A toothed belt links motor and brush roller on the outside of a flat end plate. It must run dry behind this part while water jets hit it.

Datum: the roller's axis, on the plate's outer face. The motor's axis is 120 mm along the centre line.

- Both pulleys are 34 mm across and reach up to 17 mm out from the plate. The belt's back runs at 17.1 mm radius. The motor can shift 1.5 mm either way along the centre line.
- The plate's edge is a long oval, 23 mm in radius round both axes.
- M4 threads in the plate at 28 and 66 mm along.
- A foam gasket, 3 mm thick, goes under the rim and should end at 2 mm.
- A bolt with a 10.5 mm head, at 85.5 mm, must be reached with this part in place. Rubber plugs for a 14 mm hole in a 3 mm wall are in stock.
- A metal strip passes 23 mm from the centre line.
- Room outward: 27 mm.
- No money for a mould. 600 a year.

Without a mould, a deep tub with a closed floor is milled from a block. Acetal cuts fast, takes little water and needs no coat.

The outline is a long oval round both axes, 22.5 mm in radius, which passes the strip by 0.5 mm. Walls of 3 mm leave 19.5 mm inside. The belt's back at 17.1 mm keeps 2.4 mm, or 0.9 mm with the motor at the end of its shift. The cover is 22 mm high with a 3 mm floor, so the pulleys have 2 mm in front of them.

Two 10 mm pillars take the M4 screws. They stand on the plate, while the rim ends 2 mm above it. The screws can then be pulled tight, and the gasket still ends at 2 mm. Screws through the rim alone would crush the foam near them and bow the cover.

The screw holes lie inside the gasket's ring and leave 0.25 mm round each screw. Dry faces under the head and the pillar would let the jets creep through to the belt. So each screw is set in neutral-cure silicone sealant, under its head and in its thread, which runs through the plate. The sealant is renewed whenever the cover has been off.

A 14 mm hole over the bolt lets a key in, and a stock plug closes it.

The model, in build123d:

```python
"""Belt cover. The two pillars stand on the end plate and set the gasket's squeeze."""

from math import acos, atan2, cos, degrees, dist, radians, sin
from build123d import *

CLEAR = {3: 3.4, 4: 4.5, 5: 5.5, 6: 6.6, 8: 9, 12: 12.5}
CENTRES = 120
BEAM = 25
BEAM_FRONT = 73
BEAM_U = BEAM_FRONT + BEAM / 2
CASE_R = 23
COVER_H, COVER_WALL, COVER_FLOOR, COVER_SCREW_U, PILLAR_D = 22, 3, 3, (28, 66), 10
BOLT_WAY = 14  # plugged hole in the cover, over the bolt at BEAM_U
GASKET_GAP = 2
Z = Vector(0, 0, 1)
LOW = (Align.CENTER, Align.CENTER, Align.MIN)
CUT = Mode.SUBTRACT


def polar(r, angle, centre=(0, 0)):
    return centre[0] + r * cos(radians(angle)), centre[1] + r * sin(radians(angle))


def loop(wheels, grow=0):
    """The taut line round wheels (a, b, radius), listed anticlockwise, as arcs and lines in turn."""
    wheels = [(a, b, r + grow) for a, b, r in wheels]
    pairs = list(zip(wheels, wheels[1:] + wheels[:1]))
    leaves = [degrees(atan2(q[1] - p[1], q[0] - p[0]) - acos((p[2] - q[2]) / dist(p[:2], q[:2]))) for p, q in pairs]
    edges = []
    for k, (p, q) in enumerate(pairs):
        start, sweep_angle = leaves[k - 1], (leaves[k] - leaves[k - 1]) % 360
        edges.append(Edge.make_three_point_arc(*(polar(p[2], start + f * sweep_angle, p) for f in (0, 0.5, 1))))
        edges.append(Edge.make_line(polar(p[2], leaves[k], p), polar(q[2], leaves[k], q)))
    return edges


def case_outline(r):
    return Pos(CENTRES / 2, 0) * Face(Wire(loop([(CENTRES / 2, 0, r), (-CENTRES / 2, 0, r)])))


COVER_R = CASE_R - 0.5

with BuildPart() as cover:
    extrude(Pos(Z * GASKET_GAP) * case_outline(COVER_R), COVER_H - GASKET_GAP, dir=Z)
    extrude(case_outline(COVER_R - COVER_WALL), COVER_H - COVER_FLOOR, dir=Z, mode=CUT)
    with Locations([(u, 0) for u in COVER_SCREW_U]):
        Cylinder(PILLAR_D / 2, COVER_H, align=LOW)
        Hole(CLEAR[4] / 2)  # inside the gasket's ring: the screw is set in sealant, under its head and in its thread
    with Locations((BEAM_U, 0)):
        Hole(BOLT_WAY / 2)

result = cover.part
```
